- The dust cover of a brake coupling head turns and slides on this pin, which also holds down one ear of a steel plate.
- Datum: face of an aluminium lug, with an M4 hole, 6.1 mm of thread.
- On the lug: the plate's ear, 2.5 mm thick, 4.5 mm hole.
- Above it: the cover's eye, 6.4 mm bore, and a spring of 8 mm inside diameter.
- At the top: a second plate, from 13 to 15 mm above the lug, with a 6.3 mm hole that steadies the pin. Nothing may stand above it.
- Must come out from above for seal changes.
- Road salt; 100,000 a year.

One piece serves as screw and axle. Its 6 mm body runs freely in the cover's eye and ends in a shoulder that overlaps the ear's 4.5 mm hole by 0.75 mm all round, which clamps the ear. Below it an M4 tail enters the lug by 5 mm, short of the 6.1 mm of thread, so the shoulder seats before the tail runs out of thread. A neck of 3.55 mm under the shoulder gives the rolled thread a place to end.

The top finishes flush with the upper plate, so there is no head to grip. I sink a 3 mm hexagon socket, 2.5 mm deep, into it.

With a single step down in diameter, the pin suits cold forming in C10C: the tail is extruded, the socket sunk and the thread rolled, with no chips. Zinc plating follows.

Friction under the shoulder isn't enough to keep the pin from unscrewing. The cover rubs on it at every swing and the road shakes it, so with a plain thread it could back out, free the ear and stand above the upper plate. The M4 thread therefore gets a locking patch of polyamide after plating. A key still turns the pin out for seal changes, and the patch, unlike a glued thread, grips again when the pin goes back.

CAD program (CadQuery, mm):

```python
"""Pivot pin. Z = 0 lies 3 mm above the lug's face; +Z points away from the lug."""

import math

import cadquery as cq

LUG_Z = -3
FACE_T = 2.5
GUIDE_T = 2
GUIDE_EAR_Z = 10
PIN_D, PIN_THREAD, PIN_NECK_D, PIN_DEPTH, PIN_SOCKET = 6, 4, 3.55, 5, (3, 2.5)  # screwed into the lug and locked by a patch on its thread, it also holds the face plate down
COVER_Z = LUG_Z + FACE_T


def pin_profile(thread_d):
    r, neck, low, high = PIN_D / 2, PIN_NECK_D / 2, LUG_Z - PIN_DEPTH, GUIDE_EAR_Z + GUIDE_T
    return [(0, low), (thread_d / 2, low), (thread_d / 2, COVER_Z - 1), (neck, COVER_Z - 1), (neck, COVER_Z), (r, COVER_Z), (r, high - 0.4), (r - 0.4, high), (0, high)]


pin = cq.Workplane("XZ").polyline(pin_profile(PIN_THREAD)).close().revolve(360, (0, 0), (0, 1))

socket = (
    cq.Workplane("XY", origin=(0, 0, GUIDE_EAR_Z + GUIDE_T))
    .polygon(6, PIN_SOCKET[0] / math.cos(math.pi / 6))
    .extrude(-PIN_SOCKET[1])
)

result = pin.cut(socket)
```
